Results go from a medical instrument to a PC, and no current may pass between PC and patient. This board carries the PC's socket and is powered by the PC alone.

Datum: the USB type B socket's pin origin, x along the rear panel, y inward. Its four 0.6 mm pins are at x ±1.25, y 0 and −2; its shell's 0.5 × 1.8 legs at (±6.02, −4.71). The socket's body reaches from y −15 to 1.5. The panel's inner face is at y −13.

Posts for 2.9 mm screws stand at (11.5, −6) and (−11.5, 27). The lead to the instrument plugs in at (4, 27.5). Between PC side and instrument side the board must offer 8 mm of bare surface with no conductor across it, yet data must pass. The next board begins at x 20.5 and at y 36; stay 4 mm away. 1,500 a year.

The bare strip sets the length. The socket ends at y 1.5 and the lead's plug is centred at 27.5, so 26 mm lies between them: enough for the PC-side parts, the 8 mm strip and the optical couplers that pass data across it.

I make the board of 1.6 mm FR-4, 32 × 44 mm, from y −12.5 to 31.5. That leaves 0.5 mm to the panel and 4.5 mm to the next board on both sides. The corners have 2 mm radii.

The two screws lie at opposite corners, one on each side of the strip, so no steel head shortens the 8 mm. The front one is beside the socket, where the cable's push and pull arrive. Their holes are 3.4 mm, which lets the socket find its cut-out before the screws are tightened. The pins get 0.92 mm holes, and the shell's legs 2.33 mm ones, whose solder holds the socket to the board.

The part in CadQuery (millimetres):

```python
"""USB board."""

import cadquery as cq

SCREW_HOLE = 3.4
BOARD_T = 1.6
USB_CARD = (32, 44)
USB_CARD_AT = (0, 9.5)
USB_SCREWS = [(11.5, -6), (-11.5, 27)]
USB_PINS, USB_LEGS = [(x, y) for x in (-1.25, 1.25) for y in (0, -2)], [(-6.02, -4.71), (6.02, -4.71)]

board = (
    cq.Workplane("XY")
    .center(*USB_CARD_AT)
    .rect(*USB_CARD)
    .extrude(BOARD_T)
    .edges("|Z")
    .fillet(2)
)
for places, d in ((USB_SCREWS, SCREW_HOLE), (USB_PINS, 0.92), (USB_LEGS, 2.33)):
    board = board.cut(cq.Workplane("XY").pushPoints(places).circle(d / 2).extrude(BOARD_T))

result = board
```
